- Job: the foot of a tall swivel stool. It joins five castors to the column that carries the seat.
- Datum: the level plane on which the castors' collars bear, and the column's upright axis.
- Castors: five stems, 11 mm in diameter and 22 mm long, pointing up from the datum, equally spaced on a 310 mm radius. Each wheel trails its stem by 19 mm in any direction.
- Column: a self-holding cone, 1°26' a side, 50 mm in diameter at 89 mm above the datum, narrowing downward to its foot at 31 mm.
- A footrest's collar, 68 mm across, comes down to the 89 mm level.
- The castors swivel under the datum, so nothing may hang below it.
- Load: 1,800 N once down the column; about 500 N on one castor when a heavy user perches.
- Indoors, wet-mopped floors. Light and cheap.
- 20,000 a year.

At this quantity one moulding in PA6-GF30 gives legs, hub and stem sockets together, won't rust and is lighter than a casting.

- Each leg is a channel open below, so the mould draws straight down. Walls are 3.5 mm. Ribs are about 3 mm at the root and thin downward, so that they leave the mould and cool no later than the walls.
- The legs are deepest toward the hub, where the castor's lever is longest. Their crown falls from 87 mm to about 34 mm over the stems, which leaves a socket deeper than the 22 mm stem.
- One rib runs along each leg, and three cross it to keep the channel's sides from spreading.
- A boss with nearly 4 mm of wall surrounds each stem, because the trailing wheel also twists it: 500 N × 19 mm = 9.5 Nm.
- The hub holds the column's cone over 58 mm of height. A disc gate fills it all round, so it has no knit line to split under the wedging cone.

Stress at 1,800 N is estimated at 53 MPa where the legs fork, still to be tested.

The model, in CadQuery:

```python
"""Base."""

from math import cos, radians, sin, tan
import cadquery as cq

LEGS = 5
LEG_R = 310
LEG_TIP = 21
LEG_FORK = 50
BASE_H = 89
BASE_WALL = 3.5
BASE_EDGE = 12
HUB_FOOT = 31
BASE_CROWN = [(10, 87), (165, 72), (340, 23)]
BASE_ARCH = [(60, HUB_FOOT), (135, 40), (210, 32), (LEG_R - 19, 0)]
CROSS_RIBS, RIB_T = (110, 175, 240), 3.2
STEM_D = 11
TUBE_R = 25
CONE = tan(radians(1 + 26 / 60))


def swung(corners, angle):
    """Corners (x, y) turned about the origin."""
    c, s = cos(radians(angle)), sin(radians(angle))
    return [(x * c - y * s, x * s + y * c) for x, y in corners]


def under(arch):
    """All that lies below the lower edge of legs, which is level at hub and tip."""
    return (
        cq.Workplane("YZ")
        .spline(arch)
        .lineTo(600, arch[-1][1])
        .lineTo(600, -60)
        .lineTo(0, -60)
        .lineTo(0, arch[0][1])
        .close()
        .revolve(360, (0, 0, 0), (0, 1, 0))
    )


def crown(arc, inset):
    """All that lies below an arc through three points (x, z), lowered by inset."""
    start, middle, end = [(x, z - inset) for x, z in arc]
    return (
        cq.Workplane("XZ")
        .moveTo(*start)
        .threePointArc(middle, end)
        .lineTo(end[0], -20)
        .lineTo(start[0], -20)
        .close()
        .extrude(60, both=True)
    )


def leg(inset):
    """A crowned leg with its fifth of the hub, as a solid less a skin."""
    tip, half = LEG_R + LEG_TIP - inset, LEG_TIP - inset
    fork = LEG_FORK - inset / sin(radians(180 / LEGS))
    plan = [(tip, -half), (tip, half), *swung([(fork, 0)], 180 / LEGS)]
    corners = [c for k in range(LEGS) for c in swung(plan, k * 360 / LEGS)]
    forks = cq.selectors.BoxSelector((-60, -60, -1), (60, 60, 1))
    star = (
        cq.Sketch()
        .polygon([*corners, corners[0]])
        .vertices(-forks)
        .fillet(half - 1)
        .reset()
        .vertices(forks)
        .fillet(30 + inset)
        .reset()
    )
    sector = (
        cq.Workplane("XY", origin=(0, 0, -5))
        .polyline([(0, 0), *swung([(500, 0)], -180 / LEGS), *swung([(500, 0)], 180 / LEGS)])
        .close()
        .extrude(2 * BASE_H)
    )
    return (
        cq.Workplane("XY", origin=(0, 0, -1))
        .placeSketch(star)
        .extrude(BASE_H + 5, taper=1.5)
        .intersect(sector)
        .intersect(crown(BASE_CROWN, inset))
        .faces(">Z")
        .edges()
        .filter(lambda e: e.Center().x > 35)
        .fillet(BASE_EDGE - inset)
    )


core = leg(BASE_WALL)
ribs = (
    cq.Workplane("XY", origin=(0, 0, BASE_H))
    .circle(TUBE_R + BASE_WALL)
    .extrude(-BASE_H - 5, taper=0.55)
    .moveTo((LEG_R + 30) / 2, 0)
    .rect(LEG_R + 30, RIB_T)
    .extrude(-BASE_H - 5, taper=0.55)
    .polarArray(40, -180 / LEGS, 360 / LEGS, 2)
    .rect(80, RIB_T)
    .extrude(-BASE_H - 5, taper=0.55)
    .pushPoints([(r, 0) for r in CROSS_RIBS])
    .rect(RIB_T, 60)
    .extrude(-BASE_H - 5, taper=0.55)
    .moveTo(LEG_R, 0)
    .circle(STEM_D / 2 + 4.5)
    .extrude(-BASE_H - 5, taper=0.55)
)
pockets = core.cut(ribs)  # ribbed channel under the leg
socket = core.intersect(
    cq.Workplane("XY").moveTo(LEG_R, 0).circle(STEM_D / 2).extrude(BASE_H, both=True)
)
fifth = leg(0).cut(pockets).cut(socket).cut(under(BASE_ARCH))

part = fifth
for k in range(1, LEGS):
    part = part.union(fifth.rotate((0, 0, 0), (0, 0, 1), k * 360 / LEGS))
hub = (
    cq.Workplane("XZ")
    .polyline([(0, BASE_H - 4), (33, BASE_H - 4), (32, BASE_H), (0, BASE_H)])
    .close()
    .revolve(360, (0, 0, 0), (0, 1, 0))
    .faces(">Z")
    .edges()
    .fillet(1)
)
seat = cq.Solid.makeCone(TUBE_R - BASE_H * CONE, TUBE_R, BASE_H)  # seat of the 50 mm column cone

result = part.union(hub).cut(cq.Workplane(obj=seat))
```
